A quadcopter's 250 g battery lies strapped along this plate from y −40 to the tail, with a 160 g action camera's mount ahead of it, all from a datum on the centreline with y aft; it should be light, and 800 a year are needed. It rests on M3-tapped posts at (±16.2, −72.6) and (±10.2, −45), whose screws also hold the camera mount, and at (±10.2, 22) and (±10.2, 75), whose heads must not touch the battery. Two 3 mm camera cheeks come up from below at x ±12.1 with tenons 2.4 mm high from y −81 to −75, their upright edges chamfered by 0.5 mm, a flight camera tilts up between them about an axis at y −84.4, and the battery's lead passes down near y 18.

Low mass and modest loads suit phenolic laminate, routed from 2.5 mm sheet. That thickness takes the tenons' 2.4 mm without letting them stand proud. It also takes 7 mm countersinks, 1.9 mm deep, which sink the rear four heads below the battery's face. The front four holes are plain, since their screws clamp the camera mount on top.

The cheek slots have 0.06 mm of play between flat faces, to let the plate drop over both tenons at once. Each slot's four corners are relieved with 1.6 mm circles. With plain 0.8 mm corner radii the plate would bind, since the edges of the tenons' chamfers would run 0.016 mm into them; the circles clear those edges by 0.3 mm. The front edge is notched back to about y −79 on the centreline, to let the flight camera tilt up.

Triangular windows round two hubs, at y −10.7 and 49.7, leave a truss of crossing bars that ties the sides together for less mass than a full plate. A larger window from about y 7 to 30 passes the battery's lead.

CAD program (build123d, mm):

```python
"""Top plate."""

import math
from build123d import *

PLATE_T = 2.5
M3_CLEAR = 3.2
SINK_D = 7
STACK_Y = -11.5
POST_X, BAY_HALF, TAIL_Y = 10.2, 33.5, 75
NOSE_POST = (16.2, -72.6)
TOP_BROW = [(0, -77.6, 14), (8.4, -81.8, 4), (9.6, -89, 2), (15.4, -83.4, 4)]
TEMPLE = [(20.4, -72.2, 4), (15, -64.5, 8), (15.2, -52, 20)]
TOP_SHOULDER = [(19.4, -39.6, 5)]
DECK_SIDE = [(15, -18, 70), (15.4, 2, 50), (19.8, 18.5, 6), (15.4, 29, 14), (15.3, 63.5, 4)]
TOP_EARS = [(17.4, 69, 3), (13, 80.2, 3), (6.2, 80.2, 3), (5.4, 67.5, 1.5)]
TOP_FRONT_WINDOW = [(5.6, -58, 3), (5.6, -41, 3), (11.6, -38.5, 2), (11.8, -31.5, 2), (9, -28.4, 2), (0, -30, 30)]
TOP_MID_WINDOW = [(0, 6.8, 30), (8.5, 7.6, 1.5), (12, 12, 1.5), (5.6, 18.5, 4), (5.6, 25.3, 2), (6.6, 29.6, 1.05)]
TOP_REAR_WINDOW = [(0, 55, 1.2), (8.2, 64.4, 0.8)]
HUBS, HUB_D = (-10.7, 49.7), 3.6
TRUSS_SIDE = [(11.7, -16.3, 0.8), (11.7, 16.3, 0.8), (4.6, 3.6, 1.05), (6, 0, 4), (4.6, -3.6, 1.05)]
TRUSS_END = [(0, 5.2, 1.5), (5.8, 14.6, 1.05), (0, 15.2, 20), (-5.8, 14.6, 1.05)]
TRUSS_REAR_END = [(0, -5, 1.5), (-7.2, -16.3, 1.05), (7.2, -16.3, 1.05)]
CAMERA_W = 20
CHEEK_T = 3
INSERT_LIP_T = 0.6
CHEEK_X = CAMERA_W / 2 + INSERT_LIP_T
TENON_PLAY = 0.06
TENON_HIGH = (-81, -75)
RELIEF_D = 1.6
RELIEF_BITE = 0.05


def profile(corners):
    """A flat face with straight sides between the corners (x, y, radius)."""
    points, ends, edges = [Vector(x, y) for x, y, _ in corners], [], []
    for k, (*_, radius) in enumerate(corners):
        here = points[k]
        back, on = (points[k - 1] - here).normalized(), (points[(k + 1) % len(points)] - here).normalized()
        half = math.radians(back.get_angle(on)) / 2
        reach = radius / math.tan(half)
        crown = here + (back + on).normalized() * (radius / math.sin(half) - radius) if radius else None
        ends.append((here + back * reach, crown, here + on * reach))
    for k, (start, crown, end) in enumerate(ends):
        assert (start - ends[k - 1][2]).dot(points[k] - points[k - 1]) > 0, f"no room for the radius at {corners[k]}"
        edges.append(Edge.make_line(ends[k - 1][2], start))
        if crown is not None:
            edges.append(Edge.make_three_point_arc(start, crown, end))
    face = Face(Wire(edges))
    return face if face.normal_at().Z > 0 else Face(Wire([edge.reversed() for edge in edges[::-1]]))


def flipped(corners, x=1, y=1, shift=0):
    return [(x * u, y * v + shift, radius) for u, v, radius in corners]


def both_halves(half):
    return half + flipped([corner for corner in half[::-1] if corner[0]], x=-1)


def pairs(*points):
    return [(side * x, y) for x, y in points for side in (1, -1)]


NOSE_POSTS = pairs(NOSE_POST)
BAY_POSTS = pairs((POST_X, STACK_Y - BAY_HALF), (POST_X, STACK_Y + BAY_HALF))
TAIL_POSTS = pairs((POST_X, TAIL_Y))
MOUNT_POSTS, DECK_POSTS = NOSE_POSTS + BAY_POSTS[:2], BAY_POSTS[2:] + TAIL_POSTS
TRUSS = [*(flipped(TRUSS_SIDE, x=side, shift=y) for y in HUBS for side in (1, -1)),
         *(flipped(TRUSS_END, y=way, shift=HUBS[0]) for way in (1, -1)), flipped(TRUSS_REAR_END, shift=HUBS[1])]


def holes(points, d):
    """Round faces to take out of a sketch."""
    return [Face(Wire.make_circle(d / 2, Plane((x, y, 0)))) for x, y in points]


def relief_inset(d):
    """How far from both faces a relief's centre lies when its rim just clears their square corner."""
    return d / 2 * math.sqrt(0.5) - RELIEF_BITE


def tenon_slots(tenon, play, relieved=False):
    """Both cheeks' slots, with round corners; relieved opens the corners further."""
    width, length = CHEEK_T + play, tenon[1] - tenon[0] + play
    inset = relief_inset(RELIEF_D)
    with BuildSketch() as slots:
        for centre in pairs((CHEEK_X + CHEEK_T / 2, sum(tenon) / 2)):
            with Locations(centre):
                RectangleRounded(width, length, RELIEF_D / 2)
                if relieved:
                    with GridLocations(width - 2 * inset, length - 2 * inset, 2, 2):
                        Circle(RELIEF_D / 2)
    return slots.sketch


def truss_windows():
    """The truss's triangles and hub holes."""
    return [*map(profile, TRUSS), *holes([(0, y) for y in HUBS], HUB_D)]


def upright(points, z):
    return [Location((x, y, z)) for x, y in points]


with BuildPart() as part:
    with BuildSketch():
        add(profile(both_halves(TOP_BROW + TEMPLE + TOP_SHOULDER + DECK_SIDE + TOP_EARS)))
        add([profile(both_halves(half)) for half in (TOP_FRONT_WINDOW, TOP_MID_WINDOW, TOP_REAR_WINDOW)], mode=Mode.SUBTRACT)
        add([*truss_windows(), tenon_slots(TENON_HIGH, TENON_PLAY, relieved=True), *holes(MOUNT_POSTS, M3_CLEAR)], mode=Mode.SUBTRACT)
    extrude(amount=PLATE_T)
    with Locations(*upright(DECK_POSTS, PLATE_T)):
        CounterSinkHole(M3_CLEAR / 2, SINK_D / 2, counter_sink_angle=90)

result = part.part
```
